Please design the post that carries a tool beam above the machine's deck. Two posts stand under each beam and there are two beams, so we need 160 a year.

Take the post's axis at deck level as datum. The beam's underside is 189 up. Deck and beam each have one clearance hole on the axis, 11 mm and 9 mm; the screws reach 18 mm into the post from below and 15 mm from above.

In the worst case, a single cup is pushed up against its nozzle, 127 mm inboard of the posts, with 415 N. The nearer post takes 362 N of it. The nozzle seals tolerate 1 mm of rise. A cable gland, 42 mm across its corners, stands 41 mm to one side, on the line between the posts. Product splashes are wiped off daily.

The nearer post takes 362 N at a lever of 127 mm, or 46 N m. A solid bar of 25 × 38 in 6061-T6 sees 46,000 / 3960 = 12 N/mm², so stiffness matters more. Over 189 mm it bends by 0.0025 rad, which lets the nozzle rise about 0.3 mm.

The 38 mm side lies along the line between the posts. Half of it, 19, just clears the gland's corner at 20.

The section is a stock size of drawn bar, so only the ends are machined: faced to 189 and tapped on the axis, M10 × 22 below and M8 × 18 above. With one screw at each end, friction alone keeps the post square, so the fitter aligns it before tightening. Anodising keeps the wiped surface from staining.

CAD program (FreeCAD, mm):

```python
"""Head post."""

import FreeCAD as App
import Part
from FreeCAD import Vector

UP = Vector(0, 0, 1)
DOWN = Vector(0, 0, -1)
ORIGIN = Vector(0, 0, 0)
PITCH = {8: 1.25, 10: 1.5}
TAP_DRILL = {8: 6.8, 10: 8.5}

DECK_Z = 775
HEAD_Z = 988
BEAM_T = 24
HEAD_POST = (25, 38)
HEAD_POST_H = HEAD_Z - BEAM_T - DECK_Z


def tapped(shape, m, point, way, depth):
    """Blind threads, drilled three pitches deeper."""
    thread = Part.makeCylinder(m / 2, depth, point, way)
    drill = Part.makeCylinder(TAP_DRILL[m] / 2, depth + 3 * PITCH[m], point, way)
    return shape.cut(thread).cut(drill)


x, y = HEAD_POST
part = Part.makeBox(x, y, HEAD_POST_H, Vector(-x / 2, -y / 2, 0))
part = tapped(part, 10, ORIGIN, UP, 22)
part = tapped(part, 8, Vector(0, 0, HEAD_POST_H), DOWN, 18)

result = part.removeSplitter()
Part.show(result)
```
